Closes the rear of a stepper motor, holds its thrust bearing and carries an encoder.

- Datum: shell's rear end, z = 0, rearward positive. Angles clockwise from the right, seen from the front.
- Shell: 55.8 mm outside, 52.8 mm bore.
- Bearing 19.05 x 7.14 mm, from z = -2 to 5.14, clamped by a 32 mm plate. A 9 mm hub passes behind it.
- Plate (1.5 mm thick) from the front and encoder base (2.2 mm) from the rear: three M2.5 x 6 screws each, radius 12.8, at 70, 190 and 310°.
- Encoder base: 50.94 mm across, seated at z = 8.2; its 3 mm dowel enters 1.5 mm at radius 20.6, 272°.
- Encoder cup: 54 mm inside, rim at z = 7.3.
- Four M3 screws, 49.6 mm circle, at 45° and every 90°, ending at z = 7.6.
- Insulator key: 1.5 mm, at 90°.
- Motor leads: inside the bracket, from 180° by way of 270° to their terminals round 0°, radius 16.5 to 24, but within 20.8 where they pass the M3 screws; up to z = 4.5.
- Lead grommets: 7.6 x 5.5 mm at 180° from z = 0; 8.8 mm wide at 160° on the base's seat.
- Loads: 50 N along, 27 N across; rotor gap 0.1 mm. 20,000 yearly.

Two sets of registers sit back to back here, so I cast the body in A380 and turn both sides. The front cut makes the 52.79 mm spigot and the bearing bore together, because the rotor has only 0.1 mm of air round it.

The bearing boss stops at z = -1.8. The outer ring stands 0.2 mm proud, so the plate presses on the ring and not on the casting. Small ears round the three M2.5 holes give them depth. The holes run through, so screws enter from both sides: one hole pattern serves plate and encoder.

At the rear, a lip 1.4 mm thick centres the encoder base inside it and the cup outside it. The M3 screws get 7.6 mm of thread, two and a half diameters, in solid bosses. Spigot and lip are broken at those bosses.

An open notch at 180° takes the motor grommet, so leads lie in without threading. A gap in the lip at 160° seats the other one.

CAD program (FreeCAD, mm):

```python
"""Rear bracket. z = 0 is the shell's rear end; constants that end in _Z count from the motor's mounting face, 43 mm further forward."""

import math
import FreeCAD as App
import Part
from FreeCAD import Vector

STOCK, LEAD_IN = 0.4, 0.4
DRAFT_OUT, DRAFT_IN, DRAFT_POCKET = 1.8, 3.6, 8
CAST_R, ROOT_R = 1, 0.5
BODY_D = 55.8
BOSS_D, ROOM_D, SPIGOT_H, SPIGOT_PLAY = 24, 50.2, 2.4, 0.01
REAR_FLOOR_Z, REAR_FACE_Z, REAR_HOLE_D = 48.5, 51.2, 12
RING_END_Z = 50
LIP_IN_D, LIP_OUT_D, LIP_Z = 51, 53.8, 53.8
TIE_CIRCLE, TIE_ANGLE, TIES = 49.6, 45, 4
TIE_D = 3
TIE_BOSS_D = 6.6
TIE_GAP = (10.6, 5.6)
SHELL_Z = 7
SHELL_L = 36
SHELL_END_Z, MIDDLE_Z = SHELL_Z + SHELL_L, SHELL_Z + SHELL_L / 2
SHELL_REAR_BORE = 52.8
KEY_ANGLE = 90
KEY_W = 1.5
KEY_PLAY = 0.1
KEY_R = 26.2
BEARING_D = 19.05
BEARING_W = 7.14
BEARING_SPAN = 32
REAR_BEARING_Z = MIDDLE_Z + BEARING_SPAN / 2
REAR_SEAT_Z = REAR_BEARING_Z + BEARING_W
RETAINER_D = 32
RETAINER_NIP = 0.2
REAR_BOSS_Z = REAR_BEARING_Z + RETAINER_NIP
ENCODER_TURN = -20
SCREW_D = 2.5
SENSOR_ANGLE = 270
DOWEL_R = 20.6
DOWEL_SPREAD = 22
BRACKET_DOWEL_D = 3.2
BASE_SCREW_R, BASE_SCREW_ANGLES, BASE_BOSS_D = 12.8, (90, 210, 330), 5.2  # the bearing retainer's screws enter the same holes from the front
LEAD_ANGLE = 180
GROMMET_LIP = 1.2
MOTOR_NECK = (7.6, REAR_FLOOR_Z - SHELL_END_Z)
MOTOR_WALL_R = 24.6
SIGNAL_NECK = (6.4, 4.6)
ORIGIN, X_AXIS, Z_AXIS = Vector(0, 0, 0), Vector(1, 0, 0), Vector(0, 0, 1)


def lean(height, degrees):
    return height * math.tan(math.radians(degrees))


def polar(radius, degrees):
    return radius * math.cos(math.radians(degrees)), radius * math.sin(math.radians(degrees))


def toward(start, end):
    """The unit vector from start to end."""
    return (end - start).normalize()


def outline(corners):
    """A face in the XZ plane through corners (a, b), or (a, b, radius) where one is rounded."""
    points = [Vector(corner[0], 0, corner[1]) for corner in corners]
    edges, ends = [], []
    for i, corner in enumerate(corners):
        point = points[i]
        if len(corner) == 3:
            radius = corner[2]
            back, ahead = toward(point, points[i - 1]), toward(point, points[(i + 1) % len(points)])
            half = back.getAngle(ahead) / 2
            start, end = point + back * (radius / math.tan(half)), point + ahead * (radius / math.tan(half))
            middle = point + (back + ahead).normalize() * (radius / math.sin(half) - radius)
            ends.append((start, end, Part.Arc(start, middle, end).toShape()))
        else:
            ends.append((point, point, None))
    for i, (start, end, arc) in enumerate(ends):
        if arc:
            edges.append(arc)
        edges.append(Part.LineSegment(end, ends[(i + 1) % len(ends)][0]).toShape())
    return Part.Face(Part.Wire(edges))


def turned(corners):
    """The solid that the outline sweeps round the z axis."""
    return outline(corners).revolve(ORIGIN, Z_AXIS, 360)


TIE_ANGLES = [TIE_ANGLE + 360 / TIES * k for k in range(TIES)]
TIE_SPOTS = [polar(TIE_CIRCLE / 2, angle) for angle in TIE_ANGLES]
REAR_SCREW_SPOTS = [polar(BASE_SCREW_R, angle + ENCODER_TURN) for angle in BASE_SCREW_ANGLES]
REAR_DOWEL_SPOT = polar(DOWEL_R, SENSOR_ANGLE + DOWEL_SPREAD + ENCODER_TURN)


def room_section(z, inset):
    """The outer contour of a bracket's hollow at height z, drawn in by inset from its mouth."""
    wall, tie_boss, corner = ROOM_D / 2 - inset, TIE_BOSS_D / 2 + inset, 2 * CAST_R - inset
    tie_r, corner_r, gap = TIE_CIRCLE / 2, wall - corner, tie_boss + corner
    spread = math.degrees(math.acos((tie_r**2 + corner_r**2 - gap**2) / (2 * tie_r * corner_r)))

    def at(radius, degrees):
        return Vector(*polar(radius, degrees), z)

    edges = []
    for angle in TIE_ANGLES:  # bosses round the tie screws
        tie = at(tie_r, angle)
        center_1, center_2 = at(corner_r, angle - spread), at(corner_r, angle + spread)
        wall_1, wall_2 = at(wall, angle - spread), at(wall, angle + spread)
        boss_1, boss_2 = tie + toward(tie, center_1) * tie_boss, tie + toward(tie, center_2) * tie_boss
        middle_1 = center_1 + (toward(center_1, wall_1) + toward(center_1, boss_1)).normalize() * corner
        middle_2 = center_2 + (toward(center_2, wall_2) + toward(center_2, boss_2)).normalize() * corner
        edges += [
            Part.Arc(wall_1, middle_1, boss_1).toShape(),
            Part.Arc(boss_1, at(tie_r - tie_boss, angle), boss_2).toShape(),
            Part.Arc(boss_2, middle_2, wall_2).toShape(),
            Part.Arc(wall_2, at(wall, angle + 180 / TIES), at(wall, angle + 360 / TIES - spread)).toShape(),
        ]
    return Part.Wire(edges)


def bracket_room(depth):
    """The hollow between a bracket's rim and its bearing boss, from its floor at z = 0 up."""
    room = Part.makeLoft([room_section(0, lean(depth, DRAFT_IN)), room_section(depth, 0)], True, True)
    room = room.cut(Part.makeCone(BOSS_D / 2 + lean(depth, DRAFT_IN), BOSS_D / 2, depth))
    return room.makeFillet(CAST_R, [e for e in room.Edges if e.CenterOfMass.z < 0.01])


def flared_slot(radius, angle, length, width, z, height, degrees):
    """A rectangular slot centred at radius and angle, that widens from z on; a negative height goes down."""
    sections = []
    for level, grow in ((z, 0), (z + height, lean(abs(height), degrees))):
        a, b = length / 2 + grow, width / 2 + grow
        corners = [(radius - a, -b), (radius + a, -b), (radius + a, b), (radius - a, b), (radius - a, -b)]
        sections.append(Part.makePolygon([Vector(x, y, level) for x, y in corners]))
    return Part.makeLoft(sections, True, True).rotated(ORIGIN, Z_AXIS, angle)


def spigot_keyway():
    """The slot in a bracket's spigot for the insulator's key, from the shoulder at z = 0 down."""
    return flared_slot(KEY_R, KEY_ANGLE, TIE_BOSS_D, KEY_W + KEY_PLAY, 0, -SPIGOT_H - 1, DRAFT_IN)


def rear_notch(reach):
    """The notch for the lead grommet, from inside the rear bracket out to the radius reach."""
    height = MOTOR_NECK[1] + SPIGOT_H + 1
    sections = []
    for z, grow in ((MOTOR_NECK[1], 0), (MOTOR_NECK[1] - height, lean(height, DRAFT_IN))):
        inside, step, outside = MOTOR_WALL_R - 3 - grow, MOTOR_WALL_R + grow, reach + grow
        wide, narrow = MOTOR_NECK[0] / 2 + GROMMET_LIP + 0.3 + grow, MOTOR_NECK[0] / 2 + grow
        corners = [(inside, -wide), (step, -wide), (step, -narrow), (outside, -narrow),
                   (outside, narrow), (step, narrow), (step, wide), (inside, wide), (inside, -wide)]
        sections.append(Part.makePolygon([Vector(x, y, z) for x, y in corners]))
    return Part.makeLoft(sections, True, True).rotated(ORIGIN, Z_AXIS, LEAD_ANGLE)


def rear_casting():
    """The rear bracket as it leaves the die; z = 0 is the shoulder for the shell, and the parting."""
    nose, floor, face = -SPIGOT_H - STOCK, REAR_FLOOR_Z - SHELL_END_Z, REAR_FACE_Z - SHELL_END_Z
    ring, top, seat = RING_END_Z - SHELL_END_Z + STOCK, LIP_Z - SHELL_END_Z + STOCK, REAR_SEAT_Z - SHELL_END_Z - STOCK
    spigot, lip_out, lip_in, bore = SHELL_REAR_BORE / 2 + STOCK, LIP_OUT_D / 2 + STOCK, LIP_IN_D / 2 - STOCK, BEARING_D / 2 - STOCK + 0.1
    boss = REAR_BOSS_Z - SHELL_END_Z - STOCK
    room, notch, keyway = bracket_room(floor - nose), rear_notch(BODY_D / 2 + 2), spigot_keyway()
    casting = turned([(0, nose), (spigot - lean(SPIGOT_H, DRAFT_IN), nose), (spigot, -STOCK), (BODY_D / 2 - lean(STOCK, DRAFT_POCKET), -STOCK), (BODY_D / 2, 0),
                      (BODY_D / 2 - lean(ring, DRAFT_OUT), ring), (lip_out + lean(top - ring, DRAFT_OUT), ring), (lip_out, top), (lip_in, top),
                      (lip_in - lean(top - face, DRAFT_POCKET), face + STOCK, ROOT_R), (0, face + STOCK)])
    casting = casting.cut(room.rotated(ORIGIN, X_AXIS, 180).translated(Vector(0, 0, floor)))
    casting = casting.cut(notch)
    casting = casting.cut(keyway)
    # the bearing boss is lower than the spigot
    casting = casting.cut(Part.makeCylinder(RETAINER_D / 2, SPIGOT_H, Vector(0, 0, boss - SPIGOT_H)))
    # ears for the screws of the bearing retainer and the encoder base
    ears = [Part.makeCone(BASE_BOSS_D / 2, BASE_BOSS_D / 2 + lean(floor - boss, DRAFT_IN), floor - boss, Vector(x, y, boss)) for x, y in REAR_SCREW_SPOTS]
    casting = casting.multiFuse(ears).removeSplitter()
    casting = casting.cut(turned([(0, nose), (bore, nose), (bore - lean(seat - nose, DRAFT_IN), seat, CAST_R), (0, seat)]))  # cored bearing bore
    for angle in TIE_ANGLES:  # spigot and lip are broken where the screws pass
        casting = casting.cut(flared_slot(TIE_CIRCLE / 2 + 1, angle, *TIE_GAP, 0, -SPIGOT_H - 1, DRAFT_POCKET))
        casting = casting.cut(flared_slot(TIE_CIRCLE / 2 + 1, angle, *TIE_GAP, face, top - face + 1, DRAFT_POCKET))
    # seat of the encoder's grommet
    return casting.cut(flared_slot(TIE_CIRCLE / 2 + 1, LEAD_ANGLE + ENCODER_TURN, TIE_BOSS_D, SIGNAL_NECK[0] + 2 * GROMMET_LIP + 0.2,
                                   face, top - face + 1, DRAFT_POCKET))


spigot, bore, rim = (SHELL_REAR_BORE - SPIGOT_PLAY) / 2, BEARING_D / 2, BODY_D / 2
boss, seat, ring, face, top = (z - SHELL_END_Z for z in (REAR_BOSS_Z, REAR_SEAT_Z, RING_END_Z, REAR_FACE_Z, LIP_Z))


def hole(diameter, x=0, y=0):
    """A drill right through the bracket."""
    return Part.makeCylinder(diameter / 2, top + SPIGOT_H + 2, Vector(x, y, -SPIGOT_H - 1))


bracket = rear_casting()
bracket = bracket.cut(turned([(rim + 1, 1 + LEAD_IN), (rim - LEAD_IN, 0), (spigot, 0), (spigot, -SPIGOT_H + LEAD_IN), (spigot - LEAD_IN, -SPIGOT_H), (RETAINER_D / 2, -SPIGOT_H),
                              (RETAINER_D / 2, boss), (bore + LEAD_IN, boss), (bore, boss + LEAD_IN), (bore, seat), (0, seat), (0, -SPIGOT_H - 1), (rim + 1, -SPIGOT_H - 1)]))  # spigot and R4A bearing bore
bracket = bracket.cut(turned([(rim + 1, ring), (LIP_OUT_D / 2, ring), (LIP_OUT_D / 2, top - LEAD_IN), (LIP_OUT_D / 2 - LEAD_IN, top), (LIP_IN_D / 2 + LEAD_IN, top), (LIP_IN_D / 2, top - LEAD_IN),
                              (LIP_IN_D / 2, face), (0, face), (0, top + 1), (rim + 1, top + 1)]))  # the lip centres the base inside it and the cup outside
holes = [hole(REAR_HOLE_D)]
holes += [hole(TIE_D, x, y) for x, y in TIE_SPOTS]
holes += [hole(SCREW_D, x, y) for x, y in REAR_SCREW_SPOTS]
holes.append(hole(BRACKET_DOWEL_D, *REAR_DOWEL_SPOT))
for drill in holes:
    bracket = bracket.cut(drill)

result = bracket.removeSplitter()
Part.show(result)
```
